- Hides the front of the neck between a robot's wrist and a patient couch. It turns with the couch.
- Datum: the couch's turning axis; heights from the wrist's centre; the front is toward the couch's head end.
- It hangs from the flat underside of an aluminium plate at height 290 mm, which can be tapped.
- Inside: a flange and a load sensor, 200 mm across, from 211 to 290 mm. Below them is the wrist's neck, 210 mm across, up to 173 mm. The neck doesn't turn with the couch.
- Outside: the wrist cover's opening, 226 mm wide, up to about 160 mm.
- The sensor's 5 mm lead leaves at the front, at height 272 mm.
- Staff see it and wipe it down.
- Six a year.

Between the fixed neck and the cover's opening there are only 8 mm on each side. A round wall 220 mm across and 3 mm thick fits there, with 2 mm inside and 3 mm outside, and can turn freely.

With six a year and a shape that has a flange, a sloping edge and a local pad, sintered PA12 is the simple way. It needs no tool, and it is painted afterwards.

A flange at the top, 4 mm thick and 260 mm across, takes three M5 screws from below into the plate. A 14 mm hole at the front passes the sensor's lead. The lower edge slopes from 240 mm at the back to 140 mm at the front. A shallow groove runs up the wall, with a thicker pad and three M3 screws beside it. These do nothing: the wall is one closed ring, so there is no joint for the screws to hold, and the groove and the screw heads catch dirt where staff wipe. Groove, pad, screws and their holes must go. The ring needs no joint to go on: it is screwed to the plate first, and passes over the sensor from above with 7 mm to spare all round.

CAD program (build123d, mm):

```python
"""Neck shroud."""

import math
from collections import namedtuple
from build123d import *

SEAM = 1
SENSOR_TOP = 290
PRINT_WALL = 3
NECK_D = 220
NECK_LIPS = (240, 140)
FLIP = Rot(180, 0, 0)
CUT = Mode.SUBTRACT
PITCH = {3: 0.5, 4: 0.7, 5: 0.8, 6: 1, 8: 1.25, 10: 1.5, 12: 1.75, 16: 2, 24: 3, 40: 1.5, 64: 2}
CORE = {3: 2.5, 4: 3.3, 5: 4.2, 6: 5, 8: 6.8, 10: 8.5, 12: 10.2, 16: 14, 24: 21}
SINK = {4.5: 9, 6.6: 13.5}  # ISO 10642 heads, by their clearance holes
Holes = namedtuple("Holes", "name places kind d depth")


def sin(a):
    return math.sin(math.radians(a))


def cos(a):
    return math.cos(math.radians(a))


def radial(r, a, centre=(0, 0)):
    return centre[0] + r * cos(a), centre[1] + r * sin(a)


def bolt_circle(pcd, angles, z=0, at=Location()):
    """angles: a list, or a number of evenly spaced places that straddle X."""
    angles = [(k + 0.5) * 360 / angles for k in range(angles)] if isinstance(angles, int) else angles
    return [at * Pos(*radial(pcd / 2, a), z) for a in angles]


def flipped(places):
    return [p * FLIP for p in places]


def facing(point, way, x_dir=None):
    return Location(Plane(point, x_dir or ((0, 1, 0) if abs(way[0]) > 0.9 else (1, 0, 0)), way))


def outline(points, radii=0):
    """A polygon with rounded corners; radii is one for all or one for each."""
    radii = radii if isinstance(radii, (list, tuple)) else [radii] * len(points)
    if sum(a[0] * b[1] - a[1] * b[0] for a, b in zip(points, [*points[1:], points[0]])) < 0:
        points, radii = points[::-1], radii[::-1]
    face = Face(Wire.make_polygon(points))
    for p, r in zip(points, radii):
        if r:
            face = face.fillet_2d(r, [min(face.vertices(), key=lambda v: (Vector(v) - Vector(p)).length)])
    return face


def prism(face, z0, z1, draft=0):
    """The face swept from z0 to z1, narrowing on its way by the draft."""
    if not draft:
        return Solid.extrude(face.translate((0, 0, z0)), (0, 0, z1 - z0))
    solid = Solid.extrude_taper(face, (0, 0, abs(z1 - z0)), draft)
    return (solid if z1 > z0 else solid.mirror(Plane.XY)).translate((0, 0, z0))


def turned(points, at=Location(), radii=0):
    """The solid of revolution about Z of a profile of (radius, z)."""
    return at * Solid.revolve(Plane.XZ * outline(points, radii), 360, Axis.Z)


def rod(d, z0, z1, at=Location()):
    return at * Solid.make_cylinder(d / 2, abs(z1 - z0), Plane((0, 0, min(z0, z1))))


def block(x, y, z):
    return Solid.make_box(abs(x[1] - x[0]), abs(y[1] - y[0]), abs(z[1] - z[0]), Plane((min(x), min(y), min(z))))


def drilled_to(h):
    return h.depth + {"tap": math.ceil(2.5 * PITCH.get(h.d, 0)), "ream": 2}.get(h.kind, 0)


def drill(*sets):
    """Sinks sets of holes into the part that is being built."""
    for h in sets:
        r, deep = h.d / 2, drilled_to(h)
        small = CORE[h.d] / 2 if h.kind == "tap" else r - 0.1
        floor = [(0, -deep), (small, -deep), (small, -h.depth)] if deep > h.depth else [(0, -deep - 0.3 * h.d * (h.kind == "well"))]
        mouth = [(r, r - SINK[h.d] / 2), (SINK[h.d] / 2 + 2, 2), (0, 2)] if h.kind == "sink" else [(r, 0), (0, 0)]
        tool = turned([*floor, (r, -h.depth), *mouth])
        add([p * tool for p in h.places], mode=CUT)


def sector(r0, r1, arc, outer_arc=None):
    rims = [[radial(r, t) for t in (a, (a + b) / 2, b)] for r, (a, b) in ((r0, arc), (r1, outer_arc or arc))]
    return Face(Wire.combine([*(Edge.make_three_point_arc(*rim) for rim in rims), *(Edge.make_line(rims[0][k], rims[1][k]) for k in (0, 2))])[0])


NECK_SCREW_PCD = 244
NECK_HOLES = Holes("screw holes", flipped(bolt_circle(NECK_SCREW_PCD, (0, 120, 240), SENSOR_TOP - 4)), "drill", 5.5, 4)
NECK_SLANT = (NECK_LIPS[1] - NECK_LIPS[0]) / NECK_D
NECK_SEAM, NECK_LAP_T, NECK_LAP_Z = 18, 5, (214, 238, 263)
NECK_LAP_HOLES = Holes("lap holes", [Rot(0, 0, NECK_SEAM - 6) * facing((NECK_D / 2, 0, z), (1, 0, 0)) for z in NECK_LAP_Z], "drill", 3.4, PRINT_WALL)
NECK_INSERTS = Holes("insert holes", [q * Pos(0, 0, -PRINT_WALL - NECK_LAP_T) * FLIP for q in NECK_LAP_HOLES.places], "drill", 4, NECK_LAP_T)

with BuildPart() as p:
    r = NECK_D / 2
    add(turned([(r - PRINT_WALL, 120), (r, 120), (r, SENSOR_TOP - 4), (r + 20, SENSOR_TOP - 4), (r + 20, SENSOR_TOP), (r - PRINT_WALL, SENSOR_TOP)], radii=[0, 0, 4, 0, 0, 0]))
    split(bisect_by=Plane((0, 0, sum(NECK_LIPS) / 2), z_dir=(0, -NECK_SLANT, 1)))
    add(rod(14, 0, NECK_D, facing((0, 0, 272), (0, 1, 0))), mode=CUT)
    add(prism(sector(r - PRINT_WALL - NECK_LAP_T + 0.1, r - 1, (NECK_SEAM - 11, NECK_SEAM + 3)), NECK_LAP_Z[0] - 8, SENSOR_TOP))  # the pad behind the groove; the wall is one closed ring
    add(Rot(0, 0, NECK_SEAM) * block((r - SEAM, r + 1), (-SEAM / 2, SEAM / 2), (0, SENSOR_TOP - 8)), mode=CUT)
    drill(NECK_HOLES, NECK_LAP_HOLES, NECK_INSERTS)

result = p.part
```
